- Locks the chassis of a welding positioner to one of its posts. Fitted by hand while a hoist holds the chassis.
- Datum: the outer face of the side plate. From there inward: plate 12.7 mm, which may be bored or tapped up to 22 mm; guide wall 6.35 mm with a 20 mm hole; post of 75 mm with 10 mm walls and 21 mm holes; second guide wall, ending at 101.6 mm.
- At the lowest setting two of the pins go in from the other side, through a 38 mm pad with the same hole as the plate. The way is closed 126.9 mm from the pad's face.
- Load: 28 kN across the pin; 14 kN in the pad position.
- Holes may be 2 mm out of line. Vibration must not work it out.
- 240 a year.

Shear sets the diameter. A 19.5 mm body has 299 mm², so 28 kN on two planes gives 47 MPa. Quenched and tempered 42CrMo4 leaves room for shock and resists denting by the post.

Under the head is an M22 × 1.5 thread, 9.35 mm long, which uses the plate's thickness and stops the pin from walking out. Its core is larger than the body, so the body passes the tapped hole freely. A 2.65 mm relief lets the head seat.

The body keeps full diameter up to 104 mm from the head, just beyond the last guide wall. The final 20 mm taper to 14 mm and can draw in holes 2.75 mm out of line. Total length under the head is 124 mm, 3 mm short of the closed end. In that position the taper lies in the far post wall, so one plane carries the 14 kN: 47 MPa.

The pin is turned from hexagon bar, which leaves a 30 mm head for a spanner.

The model, in CadQuery:

```python
"""Height pin."""

import math

import cadquery as cq

PIN_D = 19.5
PIN_HEAD = 30
PIN_THREAD = 22
PIN_RELIEF = 2.65
PIN_TIP, PIN_NOSE = 14, 20  # the taper draws the holes into line
HEAD_HEIGHT = 12
THREAD_END = 12
LENGTH = 124
EDGE = (PIN_THREAD - PIN_D) / 2 / 3  # a third of the step from thread to pin

# The half section of the turned pin, with the taper at its nose.
pin = (
    cq.Workplane("XZ")
    .polyline([
        (0, 0),
        (PIN_D / 2, 0),
        (PIN_D / 2, PIN_RELIEF),
        (PIN_THREAD / 2, PIN_RELIEF),
        (PIN_THREAD / 2, THREAD_END - EDGE),
        (PIN_THREAD / 2 - EDGE, THREAD_END),
        (PIN_D / 2, THREAD_END),
        (PIN_D / 2, LENGTH - PIN_NOSE),
        (PIN_TIP / 2, LENGTH),
        (0, LENGTH),
    ])
    .close()
    .revolve(360, (0, 0), (0, 1))
)

hexagon = (
    cq.Workplane("XY", origin=(0, 0, -HEAD_HEIGHT))
    .polygon(6, PIN_HEAD / math.cos(math.pi / 6))
    .extrude(HEAD_HEIGHT)
)

result = pin.union(hexagon)
```
